- The back shell of a touch screen on a hospital robot.
- Datum: the middle of the open front.
- The display inside is an open-frame unit, 298 x 196, its back 27 behind the front plane and chamfered by 6 all round. It has four M4 threads in its back on a 75 mm square (VESA 75).
- A steel tilt bracket lies flat on the shell's back and is screwed to the same four threads.
- One lead, with a plug that needs a 25 mm hole, enters through the middle of the back.
- A flat 3 mm acrylic frame closes the front and is taped to the shell's rim.
- Presses on the glass reach about 20 N before the screen tilts away.
- Wiped daily with chlorine solution, seen from all sides. 300 a year.

The display is carried by its own threads, so the shell only closes it in and is clamped between display and bracket. A tray formed from 3 mm black ABS sheet is enough, and the colour needs no paint.

It is 30 deep: 27 for the display and 3 for the wall, so the clamped back is flat and not drawn in by the screws. The walls lean 10°, which frees the shell from its tool. The outer edge of the back has R12, so R9 inside, which the display's chamfered edge clears.

The outline is 396 x 224 with R30 corners. Near the back the inside is still about 208 high, 6 mm free above and below the display.

Four 5 mm holes on the 75 mm square pass the M4 screws, and a 25 mm hole in the middle passes the plug. All are drilled after forming.

The part in build123d (millimetres):

```python
"""Screen housing."""

import math
from functools import cache
from build123d import *

WALL = 3
SCREEN_W, SCREEN_H, SCREEN_T, SCREEN_R, SCREEN_DRAFT = 396, 224, 30, 30, 10
VESA = 75
HEAD_HOLE = 25


def tan(degrees):
    return math.tan(math.radians(degrees))


def cos(degrees):
    return math.cos(math.radians(degrees))


def grid(dx, dy, about=(0, 0)):
    return [(about[0] + i * dx / 2, about[1] + j * dy / 2) for i in (-1, 1) for j in (-1, 1)]


def over(points, z):
    return [Pos(x, y, z) for x, y in points]


def room(x=(-400, 400), y=(-500, 500), z=(0, 1300)):
    """A box between limits, to cut a piece from the skin."""
    return Solid.make_box(x[1] - x[0], y[1] - y[0], z[1] - z[0], Plane((x[0], y[0], z[0])))


def holes(places, d, depth=None):
    with Locations(*places):
        Hole(d / 2, depth)


def cup(width, length, height, corner, edge, draft, depth):
    """A drafted block on z = 0 with rounded top edges, as it lies depth under the skin."""
    with BuildPart() as block:
        for z in (-20, height - depth):
            inset = depth / cos(draft) + z * tan(draft)
            with BuildSketch(Plane.XY.offset(z)):
                RectangleRounded(width - 2 * inset, length - 2 * inset, corner - inset)
        loft(ruled=True)
        fillet(block.edges().group_by(Axis.Z)[-1], edge - depth)
    return block.part


@cache
def screen_back(depth):
    """The screen's housing, face down on z = 0."""
    return cup(SCREEN_W, SCREEN_H, SCREEN_T, SCREEN_R, 12, SCREEN_DRAFT, depth)


def shell(body, limits, wall=WALL):
    """The wall of a body, within limits."""
    return (body(0) & limits).cut(body(wall))


with BuildPart() as housing:
    add(shell(screen_back, room()))
    holes(over(grid(VESA, VESA), SCREEN_T), 5, 2 * WALL)
    holes([Pos(0, 0, SCREEN_T)], HEAD_HOLE, 2 * WALL)

result = housing.part
```
